Grippers bolt to the end of a robot arm by ISO 9409-1-50-4-M6, and this part offers that face and passes 12.5 kg and all contact forces to a force sensor behind it. With the sensor's front as datum, the tool face must lie at 12.05 mm; the sensor is 59.96 mm across, sends four M4 screws 6 mm forward on a 38 mm circle, and has a 3 mm dowel standing 4.5 mm proud, 25 mm from the axis and 22.5° anticlockwise from a screw, seen from the tool. Round the sensor stands the wrist's body, 90 mm outside and 84 inside, which ends at −0.5 mm and must never be touched; a soft 2 mm sealing cord lies in its rim on an 86 mm circle. Coolant splashes it, and 5,000 are needed a year.

The standard fixes the front: a 63 mm spigot 6.5 mm high, a 31.5 mm recess 6.2 mm deep, four M6 threads on 50 mm and a 6 mm pin hole. I turn it from 6061-T6 in one piece, so that spigot and recess run true to the sensor's seat, then drill and mill the rest.

At the back a skirt 2 mm high fits over the sensor with a 60 mm bore and centres the part. Its outside, 82.8 mm, keeps the cord in place and stays 0.6 mm clear of the wrist's body, so hardly any force bypasses the sensor. The M4 threads are 7 mm deep for 6 mm of screw. The dowel enters a radial slot, 3.02 mm wide and 3.4 long: it sets the angle and leaves centring to the skirt. Under the recess 5.85 mm of metal remain.

The part in build123d (millimetres):

```python
"""Tool face. ISO 9409-1-50-4-M6: spigot 63 h8, recess 31.5 H7, pin hole 6 H7. z runs toward the tool, and the sensor's front lies at z = 34.5."""

from dataclasses import dataclass
from functools import cache
from math import cos, radians, sin, tan
from build123d import *

WRIST_DROP = 119.85  # axis 4 to axis 6
TOOL_REACH = 116.55  # axis 5 to the tool face
RIM_SLOPE, TOP_SLOPE = 18, 5  # housing rim and cap top, both high at the port side
CAP_RECESS = 6.5
DOWEL = 3
DOWEL_SLOT = (DOWEL + 0.4, DOWEL + 0.02)  # length and width; it takes a dowel's free end
BAND_DEPTH = 1.2
SLIDE_RING = 1
LEAD_IN = 0.5
GEAR_FACE = 1  # the output ring's face lies so far inside the housing
BEARING_WIDTH = 7
SEAL_WIDTH = 4
WAVE_SPRING = 1
BRAKE_SPRING = 1.5
PLATE = 4
PLATE_SPIGOT = 2
PLATE_LIP = 1.5
STAR, SHIM, LINING = 2, 1, 0.5  # brake star, drive washers and their linings
STANDOFF = 18
METRIC = {2: (0.4, 2.4, 3.8, 1.5, 4.3), 2.5: (0.45, 2.9, 4.5, 2, 5), 3: (0.5, 3.4, 5.5, 2.5, 6), 4: (0.7, 4.5, 7, 3, 7.5), 5: (0.8, 5.5, 8.5, 4, 9), 6: (1, 6.6, 10, 5, 11)}


@dataclass(frozen=True)
class Joint:
    """One size of joint module. Its pieces share a frame: z runs from the housing's output face toward the cap, x toward the side port."""

    name: str
    r: float  # housing
    wall: float
    out: float  # output face to the port's axis
    port: float  # joint axis to the port's face
    band: float  # gap between two housings, which clamp and band fill
    rim: float  # middle of the slanted rim, above the port's axis
    top: float  # middle of the cap, above the port's axis
    cap_edge: float
    cap_crown: float
    cap_screws: tuple  # degrees from the port
    ridge_r: float  # coupling
    ridge: float  # half the vee's width at the ridge
    neck_r: float
    bore_r: float
    tooth: float
    screw: float  # thread of gear, flange and clamp screws
    clamp_screw_r: float
    clamp_seat: float
    seat_fillet: float  # round the screw head's seat
    clamp_torque: float  # N m, for 2 kN: the coupling stays shut under peak torque and peak moment together
    lengths: tuple  # gear, flange and clamp screws
    pitch_r: float  # strain wave unit
    race_r: float  # 2.5 of steel or more lie between the raceway and both the teeth and the holes
    skin: float  # the flexspline's wall and diaphragm
    gear_r: float
    gear_screw_r: float
    flange_screw_r: float
    pilot_r: float
    roller: float
    gear_front: float
    gear_wall: float  # back of the output ring's front wall
    wave: float  # width of the wave generator
    gear_back: float
    web: float
    journal_r: float  # hollow shaft
    shaft_bore_r: float
    brake_seat_r: float
    shim_r: float
    circlip: float  # DIN 471
    groove_r: float
    brake_force: float  # N; the joint slips at 72 to 93 N m: over its peak, under the gear's momentary limit
    front_seal_r: float
    liner_r: float
    liner_wall: float
    stator_r: float  # motor
    gap_r: float
    stack: float
    overhang: float  # of the windings
    pin_r: float  # where the brake pin stands
    gear_size: int
    rated: float  # N m at the joint
    peak: float
    speed: float  # degrees a second
    bus_amps: float  # passed on to the joints further out
    fuse: float  # slow, in that line; under what the thinnest wire and the smallest plug behind it bear

    clamp_r = property(lambda s: s.r - BAND_DEPTH)
    clamp_width = property(lambda s: s.band - 2 * SLIDE_RING - 0.4)
    cap_screw_r = property(lambda s: s.r - s.wall - 3)
    bearing_r = property(lambda s: s.journal_r + 6)
    wave_seat_r = property(lambda s: s.journal_r + 1)
    rotor_seat_r = property(lambda s: s.journal_r + 1.5)
    land_r = property(lambda s: s.journal_r + 2.5)
    rear_seal_r = property(lambda s: s.land_r + 3.5)
    main_seal_r = property(lambda s: s.race_r + 3)
    o_ring_r = property(lambda s: s.race_r + 2.25)
    flange_ring_r = property(lambda s: s.pilot_r + 2.25)
    channel_r = property(lambda s: s.flange_screw_r - METRIC[s.screw][2] / 2 - 1.25)
    race_z = property(lambda s: (s.gear_front + SEAL_WIDTH + s.hat_z - 1) / 2)
    encoder_seat_r = property(lambda s: s.race_r - 1)
    flat = property(lambda s: s.brake_seat_r - 0.4 * (s.brake_seat_r - s.shaft_bore_r))  # axis to the two flats of the brake seat
    reader_r = property(lambda s: s.brake_seat_r + 4.5)
    disc_r = property(lambda s: s.reader_r + 2.5)
    post_r = property(lambda s: s.stator_r + 3.5)
    board_r = property(lambda s: s.post_r + 3.8)
    head_seat = property(lambda s: GEAR_FACE - s.screw - 0.5)
    front_bearing = property(lambda s: s.gear_wall + 0.5 - BEARING_WIDTH)
    spring_seat = property(lambda s: s.front_bearing - WAVE_SPRING)
    front_seal = property(lambda s: s.spring_seat - SEAL_WIDTH)
    hub_r = property(lambda s: s.journal_r + 3)
    wave_z = property(lambda s: s.gear_wall + 1.5)
    hat_z = property(lambda s: s.gear_back - s.screw)
    web_z = property(lambda s: s.gear_back + s.web)
    stack_z = property(lambda s: s.web_z + 1 + s.overhang)
    plate_z = property(lambda s: s.stack_z + s.stack + s.overhang + 0.5 + PLATE_SPIGOT)
    plate_top = property(lambda s: s.plate_z + PLATE)
    lip_z = property(lambda s: s.plate_top - PLATE_LIP)
    rear_bearing = property(lambda s: s.lip_z - BEARING_WIDTH)
    brake_z = property(lambda s: s.plate_top + 0.3)
    star_z = property(lambda s: s.brake_z + SHIM + LINING)
    circlip_z = property(lambda s: s.star_z + STAR + LINING + 2 * SHIM + BRAKE_SPRING)
    disc_z = property(lambda s: s.circlip_z + s.circlip + 0.5)
    disc_screw_z = property(lambda s: (s.disc_z + s.shaft_end) / 2 + 0.2)
    board_z = property(lambda s: s.plate_top + STANDOFF)
    shaft_end = property(lambda s: s.board_z - 5)

    def rim_z(self, x):
        return self.out + self.rim + x * tan(radians(RIM_SLOPE))

    def cap_seat(self, x):
        return self.out + self.top - self.cap_crown + x * tan(radians(TOP_SLOPE)) - CAP_RECESS

    def boss_top(self, x):
        return self.rim_z(x) - 1.5


WRIST = Joint(
    "Wrist", r=45, wall=3, out=59, port=WRIST_DROP - 59 - 11, band=11, rim=34.5, top=56, cap_edge=5, cap_crown=1.2, cap_screws=(60, 180, 300),
    ridge_r=36.5, ridge=2.3, neck_r=34, bore_r=30, tooth=1.4, screw=3, clamp_screw_r=40, clamp_seat=6, seat_fillet=0.3, clamp_torque=1.2, lengths=(25, 8, 12),
    pitch_r=25.5, race_r=31, skin=0.15, gear_r=42, gear_screw_r=38.5, flange_screw_r=24.5, pilot_r=19, roller=4, gear_front=5, gear_wall=7, wave=8, gear_back=25, web=6,
    journal_r=10, shaft_bore_r=8, brake_seat_r=9.5, shim_r=13, circlip=1.2, groove_r=9, brake_force=90, front_seal_r=14, liner_r=7, liner_wall=1,
    stator_r=28, gap_r=18.5, stack=18, overhang=4, pin_r=24, gear_size=20, rated=40, peak=56, speed=180, bus_amps=2, fuse=3,
)
TOOL_FACE = TOOL_REACH - WRIST.out - WRIST.band
TOOL_BODY, TOOL_GAP = 34, 0.5  # the face floats on the force sensor
TOOL_SEAL_R = 43
TOOL_SEAL = 2
TOOL_SKIRT = 2
SENSOR_R = 30
SENSOR_THREAD = 7
SENSOR_OUTER_R = 25
SENSOR_INNER_R = 19
SENSOR_DOWEL_AT = 22.5
FACE_DOWEL_DEPTH = 5.5
ISO_SPIGOT_R, ISO_SPIGOT, ISO_RECESS_R, ISO_RECESS, ISO_CIRCLE_R, ISO_PIN = 31.5, 6.5, 15.75, 6.2, 25, 6
ISO_THREAD, ISO_DRILLED = 8.5, 10.2


def polar(r, degrees):
    return r * cos(radians(degrees)), r * sin(radians(degrees))


def circle_of(r, count, start=0):
    return [polar(r, start + 360 * k / count) for k in range(count)]


def section(*corners):
    """A half section to revolve about z. A corner is (r, z), (r, z, chamfer) or (r, z, "R", radius)."""
    with BuildSketch() as sketch:
        with BuildLine():
            Polyline(*[c[:2] for c in corners], close=True)
        make_face()
        for r, z, *edge in corners:
            if edge and edge[-1]:
                (fillet if edge[0] == "R" else chamfer)(sketch.vertices().sort_by_distance((r, z))[0], edge[-1])
    return Plane.XZ * sketch.face()


DOWN = (Align.CENTER, Align.CENTER, Align.MAX)
FLIP = Rot(180, 0, 0)


@cache
def blind_thread(d, depth):
    """A tapped hole along -z, with the drilled hole under it."""
    pitch = METRIC[d][0]
    core, drilled = (d - pitch) / 2, depth + 3 * pitch
    with BuildPart() as hole:
        revolve(section((0, 0), (0, -drilled - 0.6 * core), (core, -drilled), (core, -depth), (d / 2, -depth), (d / 2, 0)))
    return hole.part


def dowel_slot(r, z, angle=0):
    """It lies along the radius, so that the pilot centres and the dowel only clocks."""
    with BuildSketch(Plane.XY.offset(z)) as slot:
        with PolarLocations(r, 1, angle):
            SlotOverall(*DOWEL_SLOT)
    return slot.sketch


SENSOR_END = TOOL_BODY + TOOL_GAP
SENSOR_INNER = circle_of(SENSOR_INNER_R, 4)
ISO_HOLES = circle_of(ISO_CIRCLE_R, 4, 45)


def tool_skirt():
    """Centres the face on the sensor, and keeps the seal in its rebate."""
    outer, tip = TOOL_SEAL_R - 0.8 * TOOL_SEAL, SENSOR_END - TOOL_SKIRT
    return [(SENSOR_R, SENSOR_END), (SENSOR_R, tip, LEAD_IN), (outer, tip, LEAD_IN), (outer, SENSOR_END)]


def tool_face_section():
    shoulder = TOOL_FACE - ISO_SPIGOT
    return [(0, SENSOR_END), (WRIST.r, SENSOR_END), (WRIST.r, shoulder, 2), (ISO_SPIGOT_R, shoulder), (ISO_SPIGOT_R, TOOL_FACE, 1), (ISO_RECESS_R, TOOL_FACE, 1), (ISO_RECESS_R, TOOL_FACE - ISO_RECESS), (0, TOOL_FACE - ISO_RECESS)]


with BuildPart() as face:
    revolve(section(*tool_face_section()))
    revolve(section(*tool_skirt()))
    with Locations(*[(x, y, TOOL_FACE) for x, y in ISO_HOLES]):
        Cylinder(3, ISO_THREAD, align=DOWN, mode=Mode.SUBTRACT)
        Cylinder(2.5, ISO_DRILLED, align=DOWN, mode=Mode.SUBTRACT)
    with Locations((0, -ISO_CIRCLE_R, TOOL_FACE)):
        Cylinder(ISO_PIN / 2, ISO_RECESS, align=DOWN, mode=Mode.SUBTRACT)
    with Locations(*[Pos(x, y, SENSOR_END) * FLIP for x, y in SENSOR_INNER]):
        add(blind_thread(4, SENSOR_THREAD), mode=Mode.SUBTRACT)
    extrude(dowel_slot(SENSOR_OUTER_R, SENSOR_END, SENSOR_DOWEL_AT), FACE_DOWEL_DEPTH, mode=Mode.SUBTRACT)

result = face.part
```
